A joint of a collaborative arm needs a two-part skin that people may touch. This is the half that the joining screws enter. Datum: the crossing of the joint's axis z, positive toward the output, and its side branch x; the halves meet at y = 0.

- Inside: a joint up to 87 mm across, with harness loops back to z = −108. A 71 mm hub turns through the front end, and the flange beyond it starts at z = 64.
- The branch surrounds a 74 mm round foot at x = 56 to 63, and the 87 mm flange that the foot stands on, at x = 63 to 67. The neighbouring cover turns at x = 75.
- The other half has M3 inserts at (x, z) = (±41, −108), (−41.5, −9) and (48, ±48).
- The structure offers M3 threads at x = 0, z = −82.3, 34.5 mm from the split, and at x = 50, z = 0, 41.5 mm from it.
- The motor inside cools in still air. Its rear flange, 69.8 mm across at z = −32 to −27, can take a hand's push on the skin.
- 30 a year.

At 30 a year a mould for this branched shell would not pay, and sintered PA12 needs no draft or split tooling. The barrel is 94 mm across with a 2.5 mm wall, leaving 1 mm round the 87 mm joint. It closes at z = −114 with a 9 mm outside radius, and a 14 mm blend leads into the branch, so both are smooth to touch. The branch stops at x = 73, 2 mm from the turning neighbour.

The five joining screws sit 6 mm from the split, in 7 mm wide pockets that open toward the nearest outside. A 10 mm boss backs each pocket. Two more screws go into the structure, and inner ribs centre the shell on the joint and the foot with 0.6 mm of play on the diameter.

This half has 24 vents of 5 mm in the closed end. Shallow dimples, 8.5 mm across and 1 mm deep, cover the outside and keep clear of screws and split.

The part in CadQuery (millimetres):

```python
"""Short screw cover."""

import cadquery as cq
from math import cos, hypot, radians, sin, sqrt


def polar(radius, angle, z=0.0):
    return radius * cos(radians(angle)), radius * sin(radians(angle)), z


SHORT_LINK = 137
M3_CLEAR = 3.4
MOTOR_OUTER, MOTOR_BODY, HUB_FACE, FLANGE_BACK = 87, 70, 9, -87
FLANGE_H = 10
FLANGE_FACE = 74
RING_FACE = FLANGE_FACE - FLANGE_H - HUB_FACE
BARREL_D, BRANCH_D, COVER_WALL, BARREL_MOUTH = 94, 93.5, 2.5, 75
BARREL_FRONT, BARREL_BACK, END_RADIUS, BLEND, JOINT_GAP = 62, -114, 9, 14, 2
BRANCH_END = SHORT_LINK - BARREL_FRONT - JOINT_GAP
DIMPLE_D, DIMPLE_DEPTH, DIMPLE_PITCH, DIMPLE_STEP, DIMPLE_ROWS = 8.5, 1, 11.2, 13, 13
VENT_D, VENT_PITCH, VENT_COLUMN, VENT_FIELD, VENT_BLANK = 5, 8.8, 8.25, 34, 12
COVER_SCREWS = [(41, -108), (-41, -108), (-41.5, -9), (48, 48), (48, -48)]       # x, z of the screws across the split
COVER_SEAT = 6
COVER_BORE = 7
COVER_BOSS = 10
POCKET_WAYS, POCKET_REACH = [0, 180, 180, 45, -45], 6                            # each head lies in a pocket that is open this way, from x toward z
SIDE_SEAT, SIDE_BORE, SIDE_BOSS = 45, 6.4, 9                                     # screws into the skeleton
HOLDER_Z, HOLDER_EAR = -82.3, 34.5                                               # z of the rear screw into the skeleton, and how far from the split its thread starts
ADAPTER_SCREW_X = 50                                                             # x of the screw beside the branch
SPARE_HOLE, TIE_HOLE, TIE_ASIDE = (0, -9), 2.5, 6.3
RIB_WIDTH, RIB_PLAY, RIB_Z = 2.5, 0.6, 46                                        # ribs that centre the covers
PROP_ANGLES, PROP_LENGTH = (55, 135), 8                                          # those that take a hand's push to the motor's rear flange
ADAPTER_FACE = SHORT_LINK - FLANGE_FACE
ADAPTER_FOOT_D = 74
ADAPTER_HALF = 41.5
# x and z of each screw from a cover into the skeleton, and the y of the face that it draws the cover onto
SIDE_SCREWS = [(0, HOLDER_Z, HOLDER_EAR), (ADAPTER_SCREW_X, 0, ADAPTER_HALF)]


def pocket_places():
    """x and z of the middle of each cover screw's pocket."""
    places = []
    for (x, z), angle in zip(COVER_SCREWS, POCKET_WAYS):
        dx, dz, _ = polar(POCKET_REACH / 2, angle)
        places.append((x + dx, z + dz))
    return places


def pocket_slots(y, width):
    """The outlines of the cover screws' pockets, ready to extrude toward -y."""
    slots = cq.Workplane("XZ", origin=(0, y, 0))
    for (x, z), angle in zip(pocket_places(), POCKET_WAYS):
        slots = slots.moveTo(x, z).slot2D(POCKET_REACH + width, width, angle)
    return slots


def side_hole(x, z, d, start, end):
    """A cylinder along y, from start to end."""
    return cq.Workplane("ZX", origin=(x, start, z)).circle(d / 2).extrude(end - start)


def tee(inset):
    """Barrel and branch as one solid: the outside with its blend, or inset by the wall, the room inside."""
    barrel = (
        cq.Workplane(cq.Plane((0, 0, BARREL_BACK + inset), (-1, 0, 0), (0, 0, 1)))
        .circle(BARREL_D / 2 - inset)
        .extrude(BARREL_FRONT - BARREL_BACK - 2 * inset)
        .edges("<Z")
        .fillet(END_RADIUS - inset)
    )
    branch = (
        cq.Workplane(cq.Plane((0, 0, 0), (0, 0, 1), (1, 0, 0)))
        .circle(BRANCH_D / 2 - inset)
        .extrude(BRANCH_END + inset)
    )
    body = barrel.union(branch)
    if not inset:
        body = body.edges("%BSPLINE").fillet(BLEND)
    return body


def onto_blend(point, normal):
    """Lifts a point of the barrel or the branch onto the blend between them, where the blend covers it."""
    reach, side = BARREL_D / 2 + BLEND, 1 if point.z > 0 else -1
    along, across = (abs(point.z), point.x) if abs(normal.z) < 1e-6 and abs(normal.x) > 1e-6 else (point.x, abs(point.z))
    if along >= across * reach / (BARREL_D / 2):
        return point, normal
    centres = [cq.Vector(x, y, side * sqrt(max((BRANCH_D / 2 + BLEND) ** 2 - y * y, 0)))
               for x, y, _ in (polar(reach, k / 2) for k in range(170))]
    centre = min(centres, key=lambda c: (c - point).Length)
    normal = (centre - point).normalized()
    return centre - normal * BLEND, normal


def dimples():
    """Staggered rows along barrel and branch, clear of the split, the rims, the screws and each other."""
    found, edge = [], DIMPLE_D / 2 + 1
    holes = [(x, z, COVER_BORE / 2) for x, z in COVER_SCREWS + pocket_places()]
    holes += [(x, z, SIDE_BORE / 2) for x, z, _ in SIDE_SCREWS] + [(*SPARE_HOLE, 1.5)]
    for row in range(DIMPLE_ROWS):
        c, s, _ = polar(1, 90 + (row - DIMPLE_ROWS // 2) * DIMPLE_STEP)
        stations = [(k + row % 2 / 2) * DIMPLE_PITCH for k in range(-12, 26)]
        on_barrel = [(cq.Vector(c * BARREL_D / 2, s * BARREL_D / 2, z), cq.Vector(c, s, 0)) for z in (HOLDER_Z + t for t in stations)
                     if BARREL_BACK + END_RADIUS + edge < z < BARREL_FRONT - edge and (c < 1e-6 or abs(z) > c * BARREL_D / 2 + 4)]
        on_branch = [(cq.Vector(x, s * BRANCH_D / 2, c * BRANCH_D / 2), cq.Vector(0, s, c)) for x in (ADAPTER_SCREW_X + t for t in stations)
                     if abs(c) * BRANCH_D / 2 + 4 < x < BRANCH_END - edge]
        for point, normal in on_barrel + on_branch:
            point, normal = onto_blend(point, normal)
            wide_x, wide_z = edge * sqrt(1 - normal.x ** 2), edge * sqrt(1 - normal.z ** 2)
            off_holes = all(hypot((point.x - x) / (r + wide_x), (point.z - z) / (r + wide_z)) > 1 for x, z, r in holes)
            off_ties = point.y > TIE_ASIDE + edge or abs(point.z - HOLDER_Z) > edge
            if off_holes and off_ties and all((point - other).Length > DIMPLE_D + 0.8 for other, _ in found):
                found.append((point, normal))
    return cq.Workplane("XY").newObject([
        cq.Solid.makeCylinder(DIMPLE_D / 2, 3 * DIMPLE_DEPTH, point - normal * DIMPLE_DEPTH, normal)
        for point, normal in found
    ])


def vents():
    spots = [((k + (column + 1) % 2 / 2) * VENT_PITCH, (column + 0.5) * VENT_COLUMN) for column in range(4) for k in range(-4, 5)]
    return [(x, y) for x, y in spots if VENT_BLANK < hypot(x, y) < VENT_FIELD]


def cover_half():
    """The half on +y, with all that both halves share."""
    bore = BARREL_D / 2 - COVER_WALL
    room = tee(COVER_WALL).cut(pocket_slots(0, COVER_BOSS).extrude(BARREL_D / 2, both=True))
    for x, z, y in SIDE_SCREWS:
        room = room.cut(side_hole(x, z, SIDE_BOSS, y, BARREL_D / 2))
    for angle in PROP_ANGLES:
        room = room.cut(
            cq.Workplane("XY", origin=((MOTOR_BODY + RIB_PLAY) / 2, 0, RING_FACE + FLANGE_BACK))
            .box(BARREL_D / 4, RIB_WIDTH, PROP_LENGTH, centered=(False, True, False))
            .rotate((0, 0, 0), (0, 0, 1), angle)
        )
    room = room.cut(
        cq.Workplane("XY", origin=(0, 0, RIB_Z))
        .circle(bore + 0.5)
        .circle((MOTOR_OUTER + RIB_PLAY) / 2)
        .extrude(RIB_WIDTH)
    )
    room = room.cut(
        cq.Workplane("YZ", origin=(ADAPTER_FACE - 1 - RIB_WIDTH, 0, 0))
        .circle(bore + 0.5)
        .circle((ADAPTER_FOOT_D + RIB_PLAY) / 2)
        .extrude(RIB_WIDTH)
    )

    other_half = cq.Workplane("XZ").rect(4 * BARREL_D, 4 * BARREL_D).extrude(BARREL_D)
    half = tee(0).cut(room).cut(other_half)
    half = half.cut(
        cq.Workplane("XY", origin=(0, 0, BARREL_BACK)).pushPoints(vents()).circle(VENT_D / 2).extrude(COVER_WALL)
    )
    half = half.cut(
        cq.Workplane("XY", origin=(0, 0, BARREL_FRONT - COVER_WALL)).circle(BARREL_MOUTH / 2).extrude(COVER_WALL)
    )
    heads = [(x, z) for x, z, _ in SIDE_SCREWS]
    for x, z in heads:
        half = half.cut(side_hole(x, z, SIDE_BORE, SIDE_SEAT, BARREL_D / 2 + 1))
    for x, z in heads + [SPARE_HOLE]:
        half = half.cut(side_hole(x, z, M3_CLEAR, HOLDER_EAR, BARREL_D / 2 + 1))
    half = half.cut(
        cq.Workplane("YZ", origin=(0, TIE_ASIDE, HOLDER_Z)).circle(TIE_HOLE / 2).extrude(BARREL_D / 2 + 1, both=True)
    )
    return half.cut(dimples())


result = (
    cover_half()
    .mirror("XZ")
    .cut(cq.Workplane("XZ").pushPoints(COVER_SCREWS).circle(M3_CLEAR / 2).extrude(BARREL_D / 2))
    .cut(pocket_slots(-COVER_SEAT, COVER_BORE).extrude(BARREL_D / 2))
)
```
